A rack turns the gripper of a sprue picker through 90°. This shaft carries the gripper below and meets the rack above.

Heights are from the underside of the wrist housing:
- two ball bearings, 12 × 24 × 6, at 0 to 6 and 35 to 41;
- the rack, module 1, at 45 to 57, with its pitch line 10 from the shaft's axis. It pushes with up to 250 N;
- the gripper's clamp, bored 12, from 0 down to −25, with an M5 set screw at −13.

The shaft goes in from above through the bearings' 24 mm bore, and has to hang the gripper and 2 kg on the upper bearing. If a sprue jams, 393 N may act sideways at the jaws, 184 below the housing. The shaft may not bend then. 600 a year, one each.

A jam decides the material. At the lower bearing it bends the shaft by 393 × 0.187 = 73 N m. On 12 mm, which the bearings fix, that is 73,000 / 170 = 430 MPa. Plain C45 would stay bent; quenched and tempered 42CrMo4 has a good margin.

A pitch radius of 10 at module 1 gives 20 teeth, 22 mm over the tips, so the shaft passes the 24 mm bore. The teeth are 11 wide, just inside the rack at each end. By Lewis, 250 N / (11 × 1 × 0.32) is about 71 MPa, so they can be cut directly on the shaft, with no separate gear to fasten.

Between teeth and journal, a 15 mm shoulder rests on the upper bearing's inner ring and carries the gripper. The journal runs on at 12 mm down to −20. At −13 a flat, 1 mm deep and 8 long, takes the set screw. Turn, hob, then mill the flat.

CAD program (build123d, mm):

```python
"""Pinion shaft."""

from math import atan2, cos, pi, radians, sin
from build123d import *

HOUSING_H = 57
BEARING_6901, UPPER_BEARING = (12, 24, 6), 35
MODULE, TEETH, BACKLASH = 1, 20, 0.08
PITCH_R = MODULE * TEETH / 2
RACK_SIDE = 12
SET_SCREW_Z = -13
CUT = Mode.SUBTRACT


def block(x, y, z, mode=Mode.ADD):
    """A box between three pairs of coordinates."""
    with Locations((min(x), min(y), min(z))):
        Box(*(abs(b - a) for a, b in (x, y, z)), align=Align.MIN, mode=mode)


def outline(plane, *corners):
    """A sketch through corners (u, v) or (u, v, radius)."""
    with BuildSketch(plane) as sketch:
        Polygon(*(c[:2] for c in corners), align=None)
        for u, v, *radius in corners:
            if radius:
                fillet(sketch.vertices().sort_by_distance((u, v, 0))[0], radius[0])
    return sketch.sketch


def turned(*profile, mode=Mode.ADD):
    """A revolve about z through (diameter, z)."""
    revolve(outline(Plane.XZ, *((d / 2, *rest) for d, *rest in profile)), Axis.Z, mode=mode)


def pinion_section(plane):
    """Involute teeth, one gap toward +x."""
    base, tip, root = PITCH_R * cos(radians(20)), PITCH_R + MODULE, PITCH_R - 1.25 * MODULE
    unrolled = lambda r: (max(r, base) ** 2 / base**2 - 1) ** 0.5 - atan2((max(r, base) ** 2 - base**2) ** 0.5, base)
    gap = lambda r: (pi * MODULE / 2 + BACKLASH) / 2 / PITCH_R + unrolled(r) - unrolled(PITCH_R)
    point = lambda r, a: (r * cos(a), r * sin(a))
    radii, step = (base, PITCH_R, tip), 2 * pi / TEETH
    with BuildSketch(plane) as section:
        with BuildLine():
            for a in (k * step for k in range(TEETH)):
                rising, falling = ([point(r, a + offset + way * gap(r)) for r in radii] for offset, way in ((0, 1), (step, -1)))
                feet = [point(root, a + gap(base) * 0.7), point(root, a + step - gap(base) * 0.7), point(root, a + step + gap(base) * 0.7)]
                Line(feet[0], rising[0])
                ThreePointArc(*rising)
                ThreePointArc(rising[2], point(tip, a + step / 2), falling[2])
                ThreePointArc(*falling)
                Polyline(falling[0], feet[1], feet[2])
        make_face()
    return section.sketch


PINION_Z = (HOUSING_H - RACK_SIDE + 0.5, HOUSING_H - 0.5)
PINION_PROFILE = [(0, -20), (11, -20), (12, -19.5), (12, UPPER_BEARING + BEARING_6901[2]), (15, UPPER_BEARING + BEARING_6901[2]), (15, PINION_Z[0]),
                  (2 * (PITCH_R + MODULE), PINION_Z[0]), (2 * (PITCH_R + MODULE), PINION_Z[1]), (0, PINION_Z[1])]
PINION_FLAT = (5, 8)  # from the axis, length

with BuildPart() as shaft:
    turned(*PINION_PROFILE[:6], (0, PINION_Z[0]))
    extrude(pinion_section(Plane.XY.offset(PINION_Z[0])), amount=PINION_Z[1] - PINION_Z[0])
    block((-6, 6), (-7, -PINION_FLAT[0]), (SET_SCREW_Z - PINION_FLAT[1] / 2, SET_SCREW_Z + PINION_FLAT[1] / 2), CUT)

result = shaft.part
```
